Users pay by the cutting edge, so get as many as you can out of this insert for a milling cutter. It cuts steel 1 mm deep at 1 mm feed, hot and interrupted. The working edge takes 2,200 N along the hole and 1,400 N endwise.

Datum: the insert's centre; x outward, y to the rear, z along the hole toward the chip, in mm. The pocket's floor is at z -1.59. Its side wall is at x -3, up to y 3.2. Its rear wall crosses the y axis at 5.84 and comes forward at 18.5° toward the outside. Below the floor there is 0.65 of room at the front inner and rear outer corners only.

The edge must reach y -5.8 and x 3. The pocket leans the insert back 8° endwise and about 11° sideways from the work.

An M2.5 screw holds it: 60° cone, 3.6 down to 2.5, head top at z 1.4. We need 10,000 a year, plus spares.

Because the pocket already leans the insert back, its flanks can stay square. Both faces can then cut, two edges on each: four in all. Square flanks also suit pressing tungsten carbide powder along the hole and sintering it, which pays at 10,000 a year.

Each end is a blunt vee of 18.5°, so the outer facet at one end cuts while the outer facet at the other end bears flat on the rear wall. The tip has a 0.8 mm radius and the corners 1.2 mm, since a sharp carbide point would chip.

The two seats are ground flat, 3.18 mm apart. Chip grooves rise to the end edges and make up for the backward lean. The leading corners stand 0.56 mm above the seat; on the idle face they hang in the pocket's corner room. Bevels 0.35 mm high along the seat's sides keep it out of the pocket's inner corner.

The hole narrows to 3 mm, with a 60° cone on each side, so the screw seats whichever face is up.

CAD program (build123d, mm):

```python
"""Insert. stock: what the seats carry before they are ground."""

from math import cos, radians, tan
from build123d import *

CONE = 60  # of the insert's countersinks and the screw's head
INSERT_W, INSERT_L, INSERT_T = 6, 11.6, 3.18
FACET, CORNER_R, TIP_R = 18.5, 1.2, 0.8  # in the cutter the facet enters the work at 17 degrees
SEAT_W, BEVEL_H, BEVEL_LAND = 5.3, 0.35, 0.15  # the seats are bevelled along their sides, down to a land
HOLE_MOUTH = 4.2
HOLE_D, WAIST_L, HOLE_CONE_D = 3, 0.3, 3.8  # its waist, and the cone that the screw bears on
HALF, SEAT = INSERT_W / 2, INSERT_T / 2
APEX = INSERT_L / 2 + TIP_R / cos(radians(FACET)) - TIP_R  # where two facets would meet
CORNER_GROOVE = (3.3, 0.05, 4.7, 2.15)  # chip groove: y where it leaves the seat, its depth, y and z of the land at the edge
TIP_GROOVE = (3.7, 0.25, 5.65, 1.25)
RAMP_GROOVE = (4.1, 0.1, 4.7, 1.3)
SECTIONS = [  # across a face: x, the drop from the seat, and the groove at the rear end; the front end has them in reverse
    (-HALF, BEVEL_H, CORNER_GROOVE), (BEVEL_LAND - HALF, BEVEL_H, CORNER_GROOVE), (-SEAT_W / 2, 0, CORNER_GROOVE),
    (0, 0, TIP_GROOVE),
    (SEAT_W / 2, 0, RAMP_GROOVE), (HALF - BEVEL_LAND, BEVEL_H, RAMP_GROOVE), (HALF, BEVEL_H, RAMP_GROOVE),
]
OPEN = 7  # how far the cuts run out from the insert's centre


def cone_height(large, small, angle=CONE):
    return (large - small) / 2 / tan(radians(angle / 2))


def facet_y(x):
    """The outer facet at the insert's rear end, and the pocket wall that bears on it."""
    return APEX - x * tan(radians(FACET))


def make_outline():
    """The insert's flanks: two sides, and a blunt vee at each end."""
    y = facet_y(HALF)
    with BuildSketch() as outline:
        Polygon((HALF, -y), (HALF, y), (0, APEX), (-HALF, y), (-HALF, -y), (0, -APEX), align=None)
        fillet(outline.vertices().group_by(Axis.X)[1], TIP_R)
        fillet(outline.vertices().filter_by(lambda corner: abs(corner.X) > HALF / 2), CORNER_R)
    return outline.sketch


stock = 0

with BuildPart() as face:  # the room over one face: a flat seat with bevelled sides, and a chip groove up to each end edge
    for (x, drop, rear), (_, _, front) in zip(SECTIONS, SECTIONS[::-1]):
        seat = SEAT + stock - drop
        with BuildSketch(Plane.YZ.offset(x)):
            with BuildLine():
                for end, (start, depth, land, edge) in ((1, rear), (-1, front)):
                    ThreePointArc((end * start, seat), (end * (start + land) / 2, (seat + edge) / 2 - depth), (end * land, edge))
                    Polyline((end * land, edge), (end * OPEN, edge), (end * OPEN, INSERT_T))
                Line((rear[0], seat), (-front[0], seat))
                Line((OPEN, INSERT_T), (-OPEN, INSERT_T))
            make_face()
    loft(ruled=True)
    with BuildSketch(Plane.XZ):  # and half of the hole
        Polygon((0, 0), (HOLE_D / 2, 0), (HOLE_D / 2, WAIST_L / 2), (HOLE_CONE_D / 2, WAIST_L / 2 + cone_height(HOLE_CONE_D, HOLE_D)),
                (HOLE_MOUTH / 2, SEAT), (HOLE_MOUTH / 2, INSERT_T), (0, INSERT_T), align=None)
    revolve(axis=Axis.Z)
outline = make_outline()
with BuildPart() as insert:
    extrude(outline, amount=1.5 * SEAT, both=True)
    with Locations(Rot(0, 0, 0), Rot(0, 180, 0)):
        add(face.part, mode=Mode.SUBTRACT)

result = insert.part
```
